This shaft carries 3.9 N m from the last gear of an underwater servo to its horn, at up to 53 rpm, while sea water pushes it inward with 240 N. Measured in mm behind the housing's front face, the horn's back lies at 2.2, its bore 8.7 and 3.3 long with twelve round ribs, 1.62 across, on an 8.6 circle; two rubber rings, 9.5 in the bore as fitted, seal between 3.3 and 8; ball bearings 10 × 19 × 5 start at 9 and 34.5, the rear one backed against thrust; the gear, bored as a 10.2 hexagon, fills 16.4 to 22.4 and comes on from the front; behind it, up to 33.7, other gears turn as near as 5.97 to the shaft's axis; and a sensor with a D-bore, 4 × 3.5, fills 41 to 44.5. An M3 screw, whose thick washer covers the front end of the horn's bore, clamps the horn from the front, and 400 shafts are needed a year.

The seals run on the shaft itself, wet at one end, so it must not corrode under the rubber. I choose titanium grade 2, turned and milled, with seal track and bearing seats ground in one holding.

Track and seats are 9.99, so the bearings' inner rings slide on without scoring the track. A cone from 9.3 opens the seals, whose bore is 9.5.

A collar of 11.5 ends at 34.5 and hands the water's thrust to the rear bearing. Its front part is milled to a hexagon 10.12 across flats, and the rest forms the gear's shoulder.

The front end has twelve flutes, 3.1 long. About 2.5 remains after the lead-ins, which gives 40 MPa on the ribs at stall. The weakest section is here, 7 across the flutes' floors round the M3 hole: 60 MPa in shear. The rear end is a 4 mm stub with a flat for the sensor.

The model, in build123d:

```python
"""Output shaft. z is the depth behind the housing's front face."""

import math
from build123d import *

PITCH = {2: 0.4, 2.5: 0.45, 3: 0.5, 4: 0.7, 10: 1}
DRILL_POINT = 140
BREAK, SMALL_BREAK = 0.3, 0.2  # usual chamfers and lead-ins
HORN_BASE = 2.2
BEARING_BORE = 10
REAR_BEARING_Y = 34.5
SPLINE_D, SPLINE_L, FLUTES, FLUTE_D = 8.6, 3.1, 12, 1.6  # round flutes for the horn's ribs, loaded to 40 MPa at stall
HEXAGON, HEXAGON_PLAY = 10.2, 0.08  # retaining compound fills the play, so that it adds no backlash
BEARING_PLAY = 0.01
COLLAR_D = 11.5
SHAFT_THREAD = 8
POT_SHAFT_D, POT_FLAT, POT_FLAT_Y = 4, 1.5, 40  # D-shaft 4 x 3.5
SHAFT_Y, COLLAR_Y, JOURNAL_END_Y, SHAFT_END_Y = HORN_BASE - SPLINE_L, 16.5, 39.3, 44.3
SEAL_LEAD = (0.35, 1)  # the cone that opens the seals starts at 9.3, inside their fitted bore of 9.5
WHEELS = {1: (31.7, 2), 2: (26.4, 2), 3: (22.9, 3), 4: (16.4, 6)}  # z of the front face, face width


def facing_down(z):
    """A face that looks toward -z, at height z; u and v keep their sense for symmetric patterns."""
    return Plane(origin=(0, 0, z), x_dir=(-1, 0, 0), z_dir=(0, 0, -1))


def turned(*profile):
    """A solid of revolution about z from (radius, z) corners."""
    with BuildPart() as solid:
        with BuildSketch(Plane.XZ):
            Polygon(*profile, align=None)
        revolve(axis=Axis.Z)
    return solid.part


def hole(*steps, mouth=0, point=False):
    """The room of a stepped hole that goes down from z = 0; each step is (diameter, depth)."""
    first, (last_d, last_depth) = steps[0][0] / 2, steps[-1]
    profile, top = [(0, 0), *([(first + mouth, 0)] if mouth else [])], mouth
    for d, depth in steps:
        profile += [(d / 2, -top), (d / 2, -depth)]
        top = depth
    return turned(*profile, (0, -last_depth - point * last_d / 2 / math.tan(math.radians(DRILL_POINT / 2))))


def tap_drill_depth(d, thread):
    return thread + 1.5 * PITCH[d] + 0.1


def tapped_hole(d, thread, mouth=0):
    return hole((d, thread), (d - PITCH[d], tap_drill_depth(d, thread)), mouth=mouth, point=True)


def flute_places():
    return [(SPLINE_D / 2 * math.cos(2 * math.pi * k / FLUTES), SPLINE_D / 2 * math.sin(2 * math.pi * k / FLUTES)) for k in range(FLUTES)]


wheel_y, wheel_w = WHEELS[4]
track, collar, tip, stub = (BEARING_BORE - BEARING_PLAY) / 2, COLLAR_D / 2, SPLINE_D / 2, POT_SHAFT_D / 2
with BuildPart() as shaft:
    add(turned(
        (0, SHAFT_Y), (tip - BREAK, SHAFT_Y), (tip, SHAFT_Y + BREAK), (tip, HORN_BASE), (track - SEAL_LEAD[0], HORN_BASE), (track, HORN_BASE + SEAL_LEAD[1]),
        (track, COLLAR_Y), (collar - BREAK, COLLAR_Y), (collar, COLLAR_Y + BREAK), (collar, REAR_BEARING_Y), (track, REAR_BEARING_Y),
        (track, JOURNAL_END_Y - BREAK), (track - BREAK, JOURNAL_END_Y), (stub, JOURNAL_END_Y), (stub, SHAFT_END_Y - BREAK), (stub - BREAK, SHAFT_END_Y), (0, SHAFT_END_Y)))
    with Locations(facing_down(SHAFT_Y)):  # spline for the horn
        with Locations(*flute_places()):
            add(hole((FLUTE_D, SPLINE_L), mouth=SMALL_BREAK), mode=Mode.SUBTRACT)
    with BuildSketch(Plane.XY.offset(wheel_y)):  # hexagon for the output wheel
        Circle(COLLAR_D)
        RegularPolygon((HEXAGON - HEXAGON_PLAY) / 2, 6, major_radius=False, mode=Mode.SUBTRACT)
    extrude(amount=wheel_w, mode=Mode.SUBTRACT)
    with Locations((0, POT_FLAT, POT_FLAT_Y)):  # flat for the potentiometer
        Box(POT_SHAFT_D, POT_SHAFT_D, SHAFT_END_Y, align=(Align.CENTER, Align.MIN, Align.MIN), mode=Mode.SUBTRACT)
    with Locations(facing_down(SHAFT_Y)):
        add(tapped_hole(3, SHAFT_THREAD, mouth=SMALL_BREAK), mode=Mode.SUBTRACT)

result = shaft.part
```
